This plate joins a small trailer's two tow tubes to a lawn tractor. One lies above the tubes and one below, so we need 40,000 a year.

Take the hitch pin's axis as datum. The pin is 10 mm thick. The tubes are 19 mm in diameter and converge toward the pin. M6 bolts pass down through them 94 mm behind the pin, 20 mm either side of centre, and 61 mm behind it, 12.5 mm either side.

The tractor's tab enters between the plates. It is up to 10 mm thick, reaches 20 mm behind the pin and may tilt 12 degrees either way.

Pull is 300 N, shared by the pair, with up to 60 N downward. Expect knocks, wet salt and constant rubbing at the pin.

Flat plates on the tubes would stand 19 mm apart. A 10 mm tab tilted 12 degrees fills almost all of that, so I joggle each plate outward by 4 mm ahead of the bolts and get 27 mm. The joggle is symmetrical about the centre line, so one part serves above and, turned over, below.

At 40,000 a year a progressive die pierces, trims and joggles it from 2.5 mm S235 strip; then it is tumbled and zinc plated. The downward load rests the upper plate on the tab, so that plate takes most of the pull. Even all 300 N, offset by 4 mm over a 42 mm width, would bend its joggle to only about 27 MPa. The 60 N downward, if one plate takes it all 61 mm ahead of the front bolts, puts some 108 MPa at their holes, against a yield of 235. The rest is in hand for wear and knocks.

The outline tapers from 66 mm at the rear edge to 42 mm at the tongue, with rounded corners. The pin's hole is 11 mm and the bolt holes are 6.6 mm.

The model, in CadQuery:

```python
"""Hitch plate, as it lies above the tubes: x runs forward, with the pin's axis at x = 695, and z = 0 is the face on the tubes."""

from math import radians, tan
import cadquery as cq

BOLT_HOLE = 6.6
HITCH_BOLTS = ((601, 20), (634, 12.5))
PLATE_T, PLATE_REAR, JOGGLE_X, JOGGLE_ANGLE, JOGGLE_R, JOGGLE_RISE = 2.5, 586, 648, 30, 2.5, 4
PIN_X = 695
PLATE_END = 717
PIN_HOLE = 11


def both_sides(corners):
    return [*corners, *[(x, -y) for x, y in reversed(corners)]]


PLATE_HALF = [(PLATE_REAR, -33), (JOGGLE_X - 5, -21), (PLATE_END - 10, -21), (PLATE_END, -11)]


def joggled(x0):
    """A wide strip, which steps up at x0."""
    run, shift = JOGGLE_RISE / tan(radians(JOGGLE_ANGLE)), PLATE_T * tan(radians(JOGGLE_ANGLE / 2))
    x1, small, large = x0 + run, JOGGLE_R, JOGGLE_R + PLATE_T
    top = JOGGLE_RISE + PLATE_T
    strip = (
        cq.Workplane("XZ", origin=(0, 40, 0))
        .polyline([(PLATE_REAR, 0), (x0, 0), (x1, JOGGLE_RISE), (PLATE_END, JOGGLE_RISE), (PLATE_END, top),
                   (x1 - shift, top), (x0 - shift, PLATE_T), (PLATE_REAR, PLATE_T)])
        .close()
        .extrude(80)
    )
    bends = [(x0, 0, large), (x1, JOGGLE_RISE, small), (x1 - shift, top, large), (x0 - shift, PLATE_T, small)]
    for x, z, r in bends:
        strip = strip.edges(cq.selectors.NearestToPointSelector((x, 0, z))).fillet(r)
    return strip


outline = (
    cq.Workplane("XY", origin=(0, 0, -10))
    .polyline(both_sides(PLATE_HALF))
    .close()
    .extrude(20)
    .edges("|Z and <X")
    .fillet(4)
    .edges("|Z")
    .edges(">>X[-1] or >>X[-2]")
    .fillet(6)
)

bolt_holes = (
    cq.Workplane("XY", origin=(0, 0, -10))
    .pushPoints([(x, way * y) for x, y in HITCH_BOLTS for way in (-1, 1)])
    .circle(BOLT_HOLE / 2)
    .extrude(20)
)
pin_hole = cq.Workplane("XY", origin=(PIN_X, 0, -10)).circle(PIN_HOLE / 2).extrude(20)

result = joggled(JOGGLE_X).intersect(outline).cut(bolt_holes).cut(pin_hole)
```
